Under the nose of a network module lie a latch rocker and its leaf spring, both put in from below. This part closes them in. Sizes in mm: x from the centreline, y rearwards from the cage's stop, z up from the nose's underside.
- Recess 12.1 wide from y -17.2 to -4.9, then narrowing at 45 degrees to 5.5 wide, ending at y 0. It is 0.6 deep at the rear pegs.
- Four zinc pegs, 1.4 thick, at x ±4.3, y -14.5 and -6, with 0.4 of length to spare below z 0. Nothing may stand proud in the end.
- Rocker, 5.2 wide: stubs at y -8.5 with their undersides at z 0.6, out to x ±3.7. Its front arm swings about 1 below z 0. It rests at y -2, z 0.6, pressing with up to 10 N.
- Spring ears 0.25 thick round the front pegs must be clamped against a roof at z 1.71 there, rising 5 degrees to the rear.
- Yearly need: 200,000.

A flat blank would close the recess, but the spring's ears lie almost 0.9 mm above it and need something to press on them. I cast the plate in zinc with two round bosses, 2.8 mm across, whose tops slope at 5 degrees to match the roof less the spring's 0.25 mm. Copper and nickel plating follows.

The plate is 0.6 mm thick, so its upper face meets the stubs and also serves as the rocker's rest stop. A slot 5.5 mm wide is open from the front to y -8.5 and lets the front arm swing down.

The four holes are cored with 90 degree countersinks, 2.1 mm across at the front pegs and 2.35 mm at the rear ones. The pegs' spare length is staked into them, without any screws. At the front pegs its 0.62 mm³ fills the countersink and the clearance round the peg, and ends flush. The rear holes are only 0.6 mm long; with 2.1 mm countersinks they would have room for 0.38 mm³, and those two heads would end about 0.07 mm proud. At 2.35 mm there is room for 0.64 mm³, so they end flush too. The outline leaves 0.05 mm to the recess at the front and sides, and everything pulls straight out of the die.

The part in CadQuery (millimetres):

```python
"""Latch plate."""

from math import radians, tan
import cadquery as cq

GAP = 0.05
PLAY = 0.15
FACE = -18
BELLY = 2.25
NOSE_CORNER = -4.5
WALL = 0.8
TROUGH_Z = 2
TROUGH_SLOPE = 5
PIVOT_Y = -8.5
ROCKER_W = 5.2
PLATE_T, ROOF_T, POCKET_X, POCKET_Y = 0.6, 0.6, 6.05, (FACE + WALL, -10.2)
PEG_X, PEG_Y, PEG_D = 4.3, (-14.5, -6), 1.4
PEG_HEAD = (2.1, 2.35)  # front and rear; the rear holes are shorter
LEAF_T = 0.25
EAR_L = 2.8
CHANNEL_X = ROCKER_W / 2 + PLAY
PEGS = [(s * PEG_X, y) for y in PEG_Y for s in (-1, 1)]


def both(half):
    """An outline from its right half."""
    return half + [(-x, y) for x, y in reversed(half)]


def trough(y):
    """Height of the sloping trough in the nose's floor, above the recess."""
    return TROUGH_Z + (y - FACE) * tan(radians(TROUGH_SLOPE))


def pocket_roof(y):
    """Under the trough, and level behind the rear pegs."""
    return trough(min(y, PEG_Y[1])) - ROOF_T


def over(floor, ys, z):
    """The side view of what lies between a sloping face and a level."""
    return [*[(y, floor(y)) for y in ys], (ys[-1], z), (ys[0], z)]


def plate_outline(gap=0):
    """The latch plate's plan, without its slot."""
    x, y, tail, corner = POCKET_X - GAP + gap, POCKET_Y[0] + GAP - gap, CHANNEL_X - GAP + gap, NOSE_CORNER - WALL / 2
    return both([(x, y), (x, corner), (tail, corner + x - tail), (tail, gap)])


ears = (PEG_Y[0] - EAR_L, PEG_Y[0] + EAR_L)
slot = cq.Workplane("XY", origin=(-CHANNEL_X, FACE, 0)).box(
    2 * CHANNEL_X, PIVOT_Y - FACE, PLATE_T, centered=False
)
plate = cq.Workplane("XY").polyline(plate_outline()).close().extrude(PLATE_T).cut(slot)

# Two bosses clamp the spring's ears against the pocket's sloping roof
bosses = cq.Workplane("XY").pushPoints(PEGS[:2]).circle(EAR_L / 2).extrude(BELLY)
above_ears = (
    cq.Workplane("YZ")
    .polyline(over(lambda y: pocket_roof(y) - LEAF_T, ears, BELLY))
    .close()
    .extrude(POCKET_X, both=True)
)
plate = plate.union(bosses).cut(above_ears)

# Countersunk from below, where the workplane's y runs backwards
for peg_y, head in zip(PEG_Y, PEG_HEAD):
    plate = (
        plate.faces("<Z")
        .workplane(origin=(0, 0, 0))
        .pushPoints([(x, -y) for x, y in PEGS if y == peg_y])
        .cskHole(PEG_D + 2 * GAP, head, 90)
    )

result = plate
```
